The screw cap on a drone's spray tank needs a seal that closes by hand and keeps 20 L of crop chemical in while the aircraft tilts. It lies against the cap's flat inner face, in a recess 108.4 mm across and 6 mm deep, and must stay there when the cap is off. Below the recess the crests of the cap's thread stand in to about 104.5 mm. The tank's neck meets it with a flat plastic rim from 96 to 104 mm in diameter. The cap runs on a 3 mm thread, is tightened by hand and has no other stop.

A vent valve 18 mm across sits at the cap's centre and must stay free. There is no pressure beyond the liquid's own head. One per aircraft, 300 a year.

Hand force on a rim 100 mm across calls for something very soft, so I use closed-cell EPDM sponge: it yields easily, and liquid can't soak through it. Solid rubber would need far more force to make up for an uneven plastic rim.

The sheet is 3 mm thick. A hand squeezes it to about 2.1 mm, which takes about a third of a turn on a 3 mm thread.

The outside is 108.48 mm, in practice the recess's own size: a die cuts sponge to half a millimetre at best, so the fit alone can't be trusted to hold the ring. The thread's crests keep it in the cap without glue, as they reach 2 mm under its edge all round. It is tucked in past them by hand, and at worst sinks 3 mm onto them until the neck presses it home. The bore is 94 mm, 1 mm inside the rim all round, so the rim always lands on full sponge, and the vent valve is far away. A plain flat ring comes off a steel-rule die in one stroke, which is all the tooling that 300 a year deserve.

CAD program (CadQuery, mm):

```python
"""Cap gasket."""

import cadquery as cq

NECK_D = 108
GASKET_T = 3

CAP_RELIEF = (NECK_D + 0.4, 6)  # the thread's relief, which keeps the gasket
GASKET = (NECK_D - 14, CAP_RELIEF[0] + 0.08)


def washer(bore, outside, thick):
    return cq.Workplane("XY").circle(outside / 2).circle(bore / 2).extrude(thick)


result = washer(*GASKET, GASKET_T)
```
